This body houses a gripper's air works and carries 75 N from tray up to collar; 1,500 a year. From its underside's centre (x, y in mm, y rearward), the tray supplies 6 bar at (9.5, -10), takes blow-off air at (14.8, -17) and opens its vacuum chamber, 13 mm wide, at (-11, 3.5). Its M3 screws rise at (-20, -7.5), (-21, 14), (3, 15), (5, -3), (8, -19.5), (21.5, -12), (15, 8), its 2.9 mm pegs at (-24, 0), (24, -4.5). The collar takes 3 mm dowels above the pegs and M3 screws at (-24, ±12), (24, -12), (24, 3); its underside is hollow, 5.5 mm deep, over x ±20.2, y ±21.5. Inside go two 9.3 mm ejector cartridges from the rear, with 6 mm inlets, and two valves, 10 x 33 x 14 mm, ports 7 mm apart, each with two M2 screws 6.2 mm apart, midway between its ports, and two 2 mm pegs 9 and 17 mm behind the screws. A valve board (M2 at -4, ±16.5), an M12 plug and a silencer (two M2.5, 13.6 apart) attach. An elbow needs 8.5 mm round (32.5, 14).

Bores on four faces, sealing seats and 6 bar call for solid metal, so it is milled from 6061 bar in three set-ups, slant-drilled in a jig and anodised. It measures 58 x 48 x 24 mm, with a hollow for the elbow.

The cartridges lie one above the other, 10.6 mm apart, in 9.5 mm bores. The 1.1 mm wall between them sees no supply pressure, which stays in the 6 mm inlets, 4.6 mm apart. One 15 mm gallery from below opens both bores to the tray's chamber.

The valves stand in a bay with its floor at 11 mm, and rise 1 mm into the collar's hollow. Two branches drilled at 30 degrees lead from the single supply port to both. A cross hole and a riser take the drive air on to the ejectors, and M5 set screws close their mouths. The blow-off leaves through a 0.8 mm throttle.

Three O-ring seats, 1.1 mm deep for 1.5 mm cord, seal the underside.

The part in CadQuery (millimetres):

```python
"""Ejector block."""

from math import cos, radians, sin, tan
import cadquery as cq

AIR_PORT = (32.5, 14)
BLOCK_L, BLOCK_W, BLOCK_D, BLOCK_H, BLOCK_EDGE_R = 58, 48, 64, 24, 2
REAR = BLOCK_W / 2
ELBOW_ROOM_R = 8.5
BLOCK_SCREWS = [(-20, -7.5), (-21, 14), (3, 15), (5, -3), (8, -19.5), (21.5, -12), (15, 8)]  # close round the O-rings
COLLAR_SCREWS = [(-24, -12), (-24, 12), (24, -12), (24, 3)]
DOWELS = [(-24, 0), (24, -4.5)]
DOWEL_D = 3
DOWEL_IN = 4.5
DOWEL_TIGHT = 0.02
PILOT_DRILL = 2.8
PEG_H = 2.5
PEG_HOLE = 3.1
EJECTOR_X, EJECTOR_MID, EJECTOR_PITCH = -11, BLOCK_H / 2, 10.6
EJECTOR_ZS = (EJECTOR_MID - EJECTOR_PITCH / 2, EJECTOR_MID + EJECTOR_PITCH / 2)
BORE_D, BORE_L = 9.5, 32
INLET_D, INLET_DRILL, INLET_REAMED, INLET_L = 6, 5.8, 37, 41.5
GALLERY, GALLERY_D, GALLERY_H = (EJECTOR_X, 3.5), 15, 20.5
RING_SEAT = 0.75  # for O-rings of 1 mm cord
FACE_SEAT = 1.1
FACE_SEAT_D = 6.9
GROOVE_ID = 17.3
GROOVE_W = 2
BAY, BAY_L, BAY_W, BAY_R, BAY_Z = (9.5, -1.25), 22, 40.5, 3, 11
PLUG_X = 13
PLUG_Z = BLOCK_H / 2
WELL, WELL_L, WELL_W, WELL_Z = (PLUG_X, 15), 13, 8, 5.5
PORT_D, PORT_DEPTH, BRANCH_ANGLE, THROTTLE_D, OUTLET_Z = PEG_HOLE, 1.3, 30, 0.8, 3.5
CROSS_Z, CROSS_ANGLE, CROSS_PAST, RISER = 4, 10, 0.5, (EJECTOR_X, -15.2)  # the drillings for the drive air
STOPPER_D = 5
STOPPER_DRILL = 4.2
STOPPER_THREAD = 6.5
STOPPER_SUNK = 0.5
LEAD_IN = 0.4
VALVE_PITCH, VALVE_Y = 10.6, -13.5
SUCTION_X, BLOW_X = BAY[0] - VALVE_PITCH / 2, BAY[0] + VALVE_PITCH / 2
VALVE_PORT, VALVE_PORT_D, VALVE_SCREW_X = 3.5, 2.2, 3.1
SUPPLY_Y, OUTLET_Y = VALVE_Y + VALVE_PORT, VALVE_Y - VALVE_PORT
VALVE_PEGS = (9, 17)
VALVE_PEG_DEPTH = 1.8
VALVE_RING_SEAT_D = 4.6
VALVE_PORTS = [(x, y) for x in (SUCTION_X, BLOW_X) for y in (SUPPLY_Y, OUTLET_Y)]
VALVE_SCREWS = [(x + s * VALVE_SCREW_X, VALVE_Y) for x in (SUCTION_X, BLOW_X) for s in (-1, 1)]
VALVE_PEG_HOLES = [(x, VALVE_Y + y) for x in (SUCTION_X, BLOW_X) for y in VALVE_PEGS]
DUCT_END, DRIVE_PORT, BLOW_PORT = (BAY[0], SUPPLY_Y), (SUCTION_X, OUTLET_Y), (BLOW_X, OUTLET_Y)
COVER_SCREW_X = 6.8
BOARD_AT = (-9.5, 0)
BOARD_HOLES = [(5.5, -16.5), (5.5, 16.5)]
TAPS = {2: (0.4, 1.6, 4.2, 4.8), 2.5: (0.45, 2.05, 5.8, 6.5), 3: (0.5, 2.5, 6, 6.8)}
BOARD_TAP = (4.8, 5.5)


def point_of(d):
    """The length of a 118 degree drill's point."""
    return d / 2 / tan(radians(59))


def turned(*profile):
    """A solid of revolution about z, from its (radius, z) corners."""
    return cq.Workplane("XZ").polyline(profile).close().revolve(360, (0, 0, 0), (0, 1, 0)).val()


def drilled(d, depth):
    """What a twist drill takes out, down from z = 0."""
    return turned((0, 0), (d / 2, 0), (d / 2, -depth), (0, -depth - point_of(d)))


def tapped(size, depths=None):
    """A blind tapped hole, down from z = 0."""
    _, core, *usual = TAPS[size]
    thread, depth = depths or usual
    return turned((0, 0), (size / 2, 0), (size / 2, -thread), (core / 2, -thread), (core / 2, -depth), (0, -depth - point_of(core)))


def block_outline():
    return (
        cq.Sketch()
        .rect(BLOCK_L, BLOCK_W)
        .circle(BLOCK_D / 2, mode="i")
        .push([AIR_PORT])
        .circle(ELBOW_ROOM_R, mode="s")
        .reset()
        .vertices()
        .fillet(BLOCK_EDGE_R)
        .reset()
    )


BOARD_SCREWS = [(BOARD_AT[0] + x, BOARD_AT[1] + y) for x, y in BOARD_HOLES]
COVER_SCREWS = (EJECTOR_X - COVER_SCREW_X, EJECTOR_X + COVER_SCREW_X)
BRANCH_Z = BAY_Z - RING_SEAT - VALVE_PITCH / 2 / tan(radians(BRANCH_ANGLE))
BRANCH_L = VALVE_PITCH / 2 / sin(radians(BRANCH_ANGLE)) + 1
BRANCHES = [cq.Location((*DUCT_END, BRANCH_Z), (0, 1, 0), 180 + side * BRANCH_ANGLE) for side in (-1, 1)]
CROSS_L = (BLOCK_L / 2 + SUCTION_X) / cos(radians(CROSS_ANGLE)) + STOPPER_SUNK
CROSS_MOUTH = (
    cq.Location((*DRIVE_PORT, CROSS_Z), (0, 0, 1), -CROSS_ANGLE)
    * cq.Location((0, 0, 0), (0, 1, 0), -90)
    * cq.Location((0, 0, CROSS_L))
)
RISER_MOUTH = cq.Location((*RISER, BLOCK_H))
STOPPED_HOLES = [(CROSS_MOUTH, CROSS_L + CROSS_PAST), (RISER_MOUTH, BLOCK_H - EJECTOR_ZS[0])]

underside = cq.Workplane("XY")
bay_floor = cq.Workplane("XY", origin=(0, 0, BAY_Z))
top = cq.Workplane("XY", origin=(0, 0, BLOCK_H))
rear = cq.Workplane(cq.Plane((0, REAR, 0), (1, 0, 0), (0, 1, 0)))

block = cq.Workplane("XY").placeSketch(block_outline()).extrude(BLOCK_H)

# Valve bay and the well behind the plug
for at, length, width, floor in ((BAY, BAY_L, BAY_W, BAY_Z), (WELL, WELL_L, WELL_W, WELL_Z)):
    pocket = (
        cq.Workplane("XY", origin=(*at, floor))
        .box(length, width, BLOCK_H - floor, centered=(True, True, False))
        .edges("|Z")
        .fillet(BAY_R)
    )
    block = block.cut(pocket)
block = (
    block.copyWorkplane(bay_floor)
    .pushPoints(VALVE_PORTS)
    .hole(VALVE_RING_SEAT_D, RING_SEAT)
    .pushPoints([DRIVE_PORT, BLOW_PORT])
    .cutEach(drilled(VALVE_PORT_D, BAY_Z - OUTLET_Z).moved, True)
    .pushPoints(VALVE_PEG_HOLES)
    .cutEach(drilled(VALVE_PORT_D, VALVE_PEG_DEPTH).moved, True)
    .pushPoints(VALVE_SCREWS)
    .cutEach(tapped(2).moved, True)
)
block = (
    block.copyWorkplane(top)
    .pushPoints(COLLAR_SCREWS)
    .cutEach(tapped(3).moved, True)
    .pushPoints(BOARD_SCREWS)
    .cutEach(tapped(2, BOARD_TAP).moved, True)
    .pushPoints(DOWELS)
    .cutEach(drilled(PILOT_DRILL, DOWEL_IN + 1.5).moved, True)
    .pushPoints(DOWELS)
    .cskHole(DOWEL_D - DOWEL_TIGHT, DOWEL_D + 0.6, 90, DOWEL_IN)
)

# Underside: vacuum gallery, the seats of the three O-rings, and the throttle that meters the blow-off
block = (
    block.copyWorkplane(underside)
    .pushPoints([GALLERY])
    .circle(GALLERY_D / 2)
    .cutBlind(GALLERY_H)
    .pushPoints([GALLERY])
    .circle(GROOVE_ID / 2 + GROOVE_W)
    .circle(GROOVE_ID / 2)
    .cutBlind(FACE_SEAT)
    .pushPoints([DUCT_END, BLOW_PORT])
    .circle(FACE_SEAT_D / 2)
    .cutBlind(FACE_SEAT)
)
for holes, cutter in ((BLOCK_SCREWS, tapped(3)), (DOWELS, drilled(PEG_HOLE, PEG_H + 0.5)), ([DUCT_END], drilled(PORT_D, PORT_DEPTH)), ([BLOW_PORT], drilled(THROTTLE_D, OUTLET_Z))):
    upward = cutter.moved(cq.Location((0, 0, 0), (1, 0, 0), 180))
    block = block.pushPoints(holes).cutEach(upward.moved, True)

# Compressed air stays in drillings: two branches up to the valves, a cross hole to the lower ejector, a riser to the upper
block = block.pushPoints(BRANCHES).cutEach(drilled(VALVE_PORT_D, BRANCH_L).moved, True)
for mouth, depth in STOPPED_HOLES:
    block = (
        block.pushPoints([mouth])
        .cutEach(drilled(STOPPER_DRILL, depth).moved, True)
        .pushPoints([mouth])
        .hole(STOPPER_D, STOPPER_THREAD)
    )

# Rear face: cartridge bores, silencer screws and the plug's M12 x 1 thread
r, inlet = BORE_D / 2, INLET_D / 2
bore = turned((0, 0), (r + LEAD_IN, 0), (r, -LEAD_IN), (r, -BORE_L), (inlet + LEAD_IN, -BORE_L), (inlet, -BORE_L - LEAD_IN), (inlet, -INLET_REAMED),
              (INLET_DRILL / 2, -INLET_REAMED), (INLET_DRILL / 2, -INLET_L), (0, -INLET_L - point_of(INLET_DRILL)))
block = (
    block.copyWorkplane(rear)
    .pushPoints([(EJECTOR_X, -z) for z in EJECTOR_ZS])
    .cutEach(bore.moved, True)
    .pushPoints([(x, -EJECTOR_MID) for x in COVER_SCREWS])
    .cutEach(tapped(2.5).moved, True)
    .pushPoints([(PLUG_X, -PLUG_Z)])
    .hole(12, REAR - WELL[1])
)

result = block
```
